On the end of a motor shaft, a wave spring preloads a bearing. Please design what goes between that spring and the circlip holding it.

Measure from the circlip's front face. The shaft is 4.99 mm. The bearing's inner ring, 7.6 mm outside, begins at 2.2 mm. The spring is 5.9 mm inside and 7.5 mm outside, and gives 15 N when 1.7 mm long.

The rotor weighs about 50 g. When the robot falls, the rotor can lift forwards against the spring, and a wall waits 0.5 mm ahead of it. It must be stopped well before that, without disturbing the preload in normal running. The part turns with the shaft at 3,240 rpm, and a fitter slides it on by hand. We need 2,000 a year.

15 N holds a 50 g rotor up to about 300 m/s², and a fall can exceed that. So the spring's seat also becomes a stop.

A flange, 7.8 mm across and 0.5 mm thick, fills the space between circlip and spring: 2.2 - 1.7 = 0.5 mm. From it a sleeve of 5.8 mm runs through the spring and centres it. The sleeve ends at 2.05 mm, 0.15 mm short of the inner ring. In normal running it stays clear of the ring. In a fall it meets the ring after 0.15 mm, with 0.35 mm still free at the wall.

The bore of 5.02 mm slides over the shaft by hand. The collar is stainless 303, which cuts cleanly and needs no coating. It is reamed while the bar is solid, then turned and parted off, so the 0.4 mm sleeve wall is never clamped.

The model, in CadQuery:

```python
"""Spring collar."""

import cadquery as cq

slide = 0.01
rotor_bearing = (5, 13, 4, 7.6)  # 695-ZZ
shaft_d = rotor_bearing[0]
wave_spring = (5.9, 7.5, 1.7)
spring_seat_d, spring_seat_t, stop_d, rotor_lift = 7.8, 0.5, 5.8, 0.15  # the spring's collar meets the bearing when a knock lifts the rotor so far

spring_collar_h = spring_seat_t + wave_spring[2] - rotor_lift
spring_collar_section = [(spring_seat_d, 0), (spring_seat_d, spring_seat_t), (stop_d, spring_seat_t), (stop_d, spring_collar_h),
                         (shaft_d + 2 * slide, spring_collar_h), (shaft_d + 2 * slide, 0)]

collar = (
    cq.Workplane("XZ")
    .polyline([(d / 2, z) for d, z in spring_collar_section])
    .close()
    .revolve(360, (0, 0, 0), (0, 1, 0))
)

result = collar
```
